Air has to open a glue valve, and this is the cylinder for it. Datum: the centre of its underside, which stands on a valve body 28 x 46 mm with M4 threads at y = ±17.5.

A centring ring, 12 mm across, stands 2 mm up from the body. Above it, a 5 x 9 x 3 lip seal runs on the 5 mm rod. The piston is 21.9 across and 10 high, with an O-ring 18.5 x 2 in a groove of 18.5 root. Its underside is at z = 26 when shut, and must stop 3 mm lower. A spring below it, 14 across and 17 long when shut, pushes up with 74 to 97 N, and glue on the rod with up to 29 N. An M24 x 1 plug, 8.5 long, closes the top with an O-ring 22 x 1.5.

Air at 0.5 to 0.7 MPa enters by an M5 elbow on the +x side, which must clear a 12 mm glue hose that rises there at x = 31, y = 0. On the other side a plate stands 15 mm from the axis. 300 a year.

A 22 mm bore squeezes the piston's ring by an eighth and gives 190 N at 0.5 MPa, against 97 + 29 = 126 N from spring and glue. Its floor at z = 23 stops the piston after 3 mm. A 15 mm pocket below holds the spring and breathes through a 2 mm vent.

Milled from 6061 and anodised, the block is 28 wide, which leaves 1 mm to the plate. Both O-ring bores are finished with a boring head.

The rings must go in uncut. Above z = 39 the bore is 23 wide, so the piston's ring, 22.5 across, passes thread and air port freely, then enters by a 15° cone. The plug's seat has such a cone too.

The M4 heads sit 44 deep, so 25 mm screws do. Their counterbores leave 1.1 mm of wall beside the plug's seat, and 0.7 at its mouth: thin, but it only holds air.

The model, in CadQuery:

```python
"""Valve cylinder. Air over the piston opens the valve, down to the bore's floor; the spring in the vented pocket under it shuts it.
The O-rings of piston and plug each enter by a cone that is wider than the ring, and whose edges are tumbled round."""

import math
import cadquery as cq

CLEARANCE = {3: 3.4, 4: 4.5, 5: 5.5, 6: 6.6, 8: 9}
COUNTERBORE = {3: 6, 4: 8, 5: 9.5, 6: 11, 8: 14}
LEAD_IN = 0.4
VALVE_W = 28
VALVE_D = 46
VALVE_H = 35
CYLINDER_H = 61
VALVE_SCREWS = (-17.5, 17.5)
CYLINDER_SINK = 44
AIR_PORT_Y = 8
AIR_PORT_Z = 42
VENT_Z = 15
ROD_D = 5
SEAL_D = 9
SEAL_H = 3
PILOT_D = 12
PILOT_H = 2
BORE_D = 22
PISTON_Z = 61
STROKE = 3
PLUG_D = 24
PLUG_THREAD = 5
PLUG_SEAT = 24.8
PLUG_GROOVE = 2
RING_LEAD, RING_ANGLE = 1.5, 15  # an O-ring's lead-in to ISO 3601-2
RING_SLOPE, PLUG_SEAT_DEPTH = math.tan(math.radians(RING_ANGLE)), RING_LEAD + PLUG_GROOVE
PLUG_L = PLUG_SEAT_DEPTH + PLUG_THREAD
SPRING_D = 14
SPRING_L = 17

piston, core = VALVE_H + CYLINDER_H - PISTON_Z, CYLINDER_H - AIR_PORT_Z + 3
pilot_r = (PILOT_D + 0.02) / 2
rod_r = (ROD_D + 0.2) / 2
spring_r = (SPRING_D + 1) / 2
bore_r = BORE_D / 2
core_r = (PLUG_D - 1) / 2
spring_z = CYLINDER_H - piston - SPRING_L
bore_z = CYLINDER_H - piston - STROKE
core_z = CYLINDER_H - core
thread_z = CYLINDER_H - PLUG_L - 2
seat_z = CYLINDER_H - PLUG_SEAT_DEPTH

# Half section of everything that is turned about the rod's axis, from the bottom up
bore = (
    cq.Workplane("XZ")
    .polyline([
        (0, 0),
        # A pilot for the gland ring and a pocket for the rod seal.
        (pilot_r + LEAD_IN, 0),
        (pilot_r, LEAD_IN),
        (pilot_r, PILOT_H),
        (SEAL_D / 2, PILOT_H),
        (SEAL_D / 2, PILOT_H + SEAL_H),
        (rod_r, PILOT_H + SEAL_H),
        # Spring pocket and piston bore
        (rod_r, spring_z),
        (spring_r, spring_z),
        (spring_r, bore_z),
        (bore_r, bore_z),
        (bore_r, core_z - (core_r - bore_r) / RING_SLOPE),
        (core_r, core_z),
        # Plug thread and seat
        (core_r, thread_z),
        (PLUG_D / 2, thread_z),
        (PLUG_D / 2, seat_z),
        (PLUG_SEAT / 2, seat_z),
        (PLUG_SEAT / 2, CYLINDER_H - RING_LEAD),
        (PLUG_SEAT / 2 + RING_LEAD * RING_SLOPE, CYLINDER_H),
        (0, CYLINDER_H),
    ])
    .close()
    .revolve(360, (0, 0), (0, 1))
)

piece = (
    cq.Workplane("XY")
    .box(VALVE_W, VALVE_D, CYLINDER_H, centered=(True, True, False))
    .edges("|Z")
    .fillet(3)
    .faces(">Z")
    .workplane(origin=(0, 0, CYLINDER_H))
    .pushPoints([(0, y) for y in VALVE_SCREWS])
    .cboreHole(CLEARANCE[4], COUNTERBORE[4], CYLINDER_SINK)
    .cut(bore)
)

# Air port and vent
side = cq.Workplane("YZ", origin=(VALVE_W / 2, 0, 0))
air_port = side.moveTo(AIR_PORT_Y, AIR_PORT_Z).circle(5 / 2).extrude(-11)
vent = side.moveTo(0, VENT_Z).circle(2 / 2).extrude(-8)

result = piece.cut(air_port).cut(vent)
```
